Students change the battery of a small walking robot between lessons, without tools. This part carries it below the chassis. Datum: middle of the frame's underside, y to the rear, z up.

- Pack: 96 x 52 x 16 mm, 150 g, lengthwise, its front at y 79.5 and its top at z -6.6. It leaves to the rear; its leads leave to the front.
- Ribs above, on a foam pad, press the pack down.
- A separate stop bar, 76 x 6 mm, is glued across the front at y 76, on two 3 mm pegs at x ±28.
- Small tapping screws, 2.2 x 6.5 mm, come from above: at (±42, 85) through a floor whose underside is z 0, and at (±29.5, 135.5) through a shelf whose underside is z 7.
- The pack warms in use and needs air.
- The robot shakes as it walks; the pack must not creep out.
- 20 a year.

The pack must be held firmly, yet come out by hand. I let it slide on a 2 mm floor between two guides 8 mm high, with 0.5 mm play on each side, and lock it with a spring tongue behind it.

The tongue is part of the floor: 24 mm wide, 2 mm thick, and 34 mm from its root to the barb. Pressing the 4 mm barb flat strains the root by 3 x 2 x 4 / (2 x 34²) = 1%, which sintered PA12 bears many times. It takes about 8 N, an easy push for a finger. The guides end 10.5 mm short of the pack's rear, so that fingers can grip it.

In front, side walls rise to two lugs under the floor; further back, two posts reach the shelf. One peg of the stop bar has a round hole and the other a slot, so their spacing isn't critical.

Slots in the floor let air to the pack. The part is sintered lying flat, so that its layers run along the tongue and bending doesn't pull them apart. The powder stays in the box until the part is unpacked, and is then brushed and blown out.

The part in CadQuery (millimetres):

```python
"""Battery holder. A shallow box under the rear floor, open to the front. Its floor runs on as a tail, where the pack slides in between two guides and over a spring tongue."""

import math
import cadquery as cq

TAPPING_PILOT = 1.8
SPIGOT_PLAY = 0.2
TRAY_R = 3
SHELF_TOP = 9
SHELF_T = 2
BOX_X, BOX_FRONT, BOX_STEP, BOX_H, BOX_WALL, BOX_R = 41, 73, 97, 24.6, 2, 1.8
BAR, BAR_NOSE, BAR_RAMP = (76, 6, 4), 0.8, 35  # high enough to stop the pack
BAR_PEGS, BAR_PEG_D, BAR_PEG_SLOT = [(-28, 0), (28, 0)], 3, 1.5  # one in a hole, one in a slot
BATTERY = (52, 96, 16)
BATTERY_PLAY = 0.5
PACK_FRONT, PACK_FLOOR = BOX_FRONT + BAR[1] + BATTERY_PLAY, BOX_WALL - BOX_H
PACK_REAR = PACK_FRONT + BATTERY[1]
GUIDE_X, GUIDE_T, GUIDE_H, GUIDE_END, GUIDE_MOUTH = BATTERY[0] / 2 + BATTERY_PLAY, 1.5, 8, 165, (0.6, 3)  # they end short, so that fingers grip the pack
BOX_SCREWS, BOX_LUG = [(s * 42, 85) for s in (-1, 1)], (6, 8, 7.5)
POST_SCREWS, BOX_POST = [(s * (GUIDE_X + 3), 135.5) for s in (-1, 1)], (6, 5.4)  # the holder's tail hangs from the shelf
BOX_VENT, BOX_VENT_X, BOX_VENT_Y, TAIL_VENT, TAIL_VENT_X = (2, 34), range(-24, 25, 4), 101, (7, 34), 19.5
TONGUE_W, TONGUE_ROOT, TONGUE_GAP, BARB_L, BARB_H = 24, 142, 0.8, 8, 4
BATTERY_PAD_Y = 141


def level(z):
    return cq.Workplane("XY", origin=(0, 0, z))


def rounded_blocks(z, points, size, radius, height):
    """Blocks on the level z, with rounded upright edges."""
    return level(z).pushPoints(points).rect(*size).extrude(height).edges("|Z").fillet(radius)


def mirrored(half):
    """A closed outline from the half of it that has x > 0."""
    return half + [(-x, y) for x, y in reversed(half)]


inside, edge, catch = BOX_X - BOX_WALL, GUIDE_X + GUIDE_T, PACK_REAR + BATTERY_PLAY
ramp = (BARB_H - BAR_NOSE) / math.tan(math.radians(BAR_RAMP))
box_y, box_l = (BOX_FRONT + BOX_STEP) / 2, BOX_STEP - BOX_FRONT

holder = (
    level(0).center(0, box_y).rect(2 * BOX_X, box_l).extrude(-BOX_H)
    .edges("|Y and <Z").fillet(BOX_R)
    .union(rounded_blocks(0, BOX_SCREWS, BOX_LUG[:2], 1, -BOX_LUG[2]))
    .cut(level(0).center(0, box_y).rect(2 * inside, box_l).extrude(PACK_FLOOR))
)

# the tail, its guides with their lead-in, and its posts
tail = level(-BOX_H).polyline(mirrored([(inside, BOX_STEP), (edge, BOX_STEP + inside - edge), (edge, GUIDE_END)])).close().extrude(BOX_WALL)
guide = (
    level(PACK_FLOOR)
    .polyline([(GUIDE_X, PACK_FRONT), (edge, PACK_FRONT), (edge, GUIDE_END), (GUIDE_X + GUIDE_MOUTH[0], GUIDE_END), (GUIDE_X, GUIDE_END - GUIDE_MOUTH[1])])
    .close().extrude(GUIDE_H)
)
posts = rounded_blocks(-BOX_H, POST_SCREWS, BOX_POST, 1, BOX_H + SHELF_TOP - SHELF_T)
holder = holder.union(tail).union(guide).union(guide.mirror("YZ")).union(posts)

# the tongue; a finger presses its barb down to let the pack out
tongue = (
    cq.Workplane("YZ")
    .polyline([(GUIDE_END, -BOX_H), (catch + BARB_L, -BOX_H), (catch + BARB_L, PACK_FLOOR + BAR_NOSE), (catch + BARB_L - ramp, PACK_FLOOR + BARB_H),
               (catch, PACK_FLOOR + BARB_H), (catch, PACK_FLOOR), (GUIDE_END, PACK_FLOOR)])
    .close().extrude(TONGUE_W / 2, both=True)
)
gaps = (
    level(-BOX_H)
    .pushPoints([(s * (TONGUE_W + TONGUE_GAP) / 2, (TONGUE_ROOT + GUIDE_END) / 2) for s in (-1, 1)])
    .rect(TONGUE_GAP, GUIDE_END - TONGUE_ROOT).extrude(BOX_WALL)
)
holder = holder.union(tongue).cut(gaps)

holder = (
    holder
    .cut(rounded_blocks(-BOX_H, [(x, BOX_VENT_Y) for x in BOX_VENT_X], BOX_VENT, 0.9, BOX_WALL))
    .cut(rounded_blocks(-BOX_H, [(s * TAIL_VENT_X, BATTERY_PAD_Y) for s in (-1, 1)], TAIL_VENT, TRAY_R, BOX_WALL))
)

bar = cq.Workplane("XY", origin=(0, BOX_FRONT + BAR[1] / 2, -BOX_H))
peg_d = BAR_PEG_D + SPIGOT_PLAY
holder = (
    holder
    .cut(bar.pushPoints(BAR_PEGS[:1]).circle(peg_d / 2).extrude(BOX_WALL))
    .cut(bar.pushPoints(BAR_PEGS[1:]).slot2D(BAR_PEG_SLOT + peg_d, peg_d).extrude(BOX_WALL))
    .cut(level(0).pushPoints(BOX_SCREWS).circle(TAPPING_PILOT / 2).extrude(-BOX_LUG[2]))
    .cut(level(SHELF_TOP - SHELF_T).pushPoints(POST_SCREWS).circle(TAPPING_PILOT / 2).extrude(-BOX_LUG[2]))
)

result = holder
```
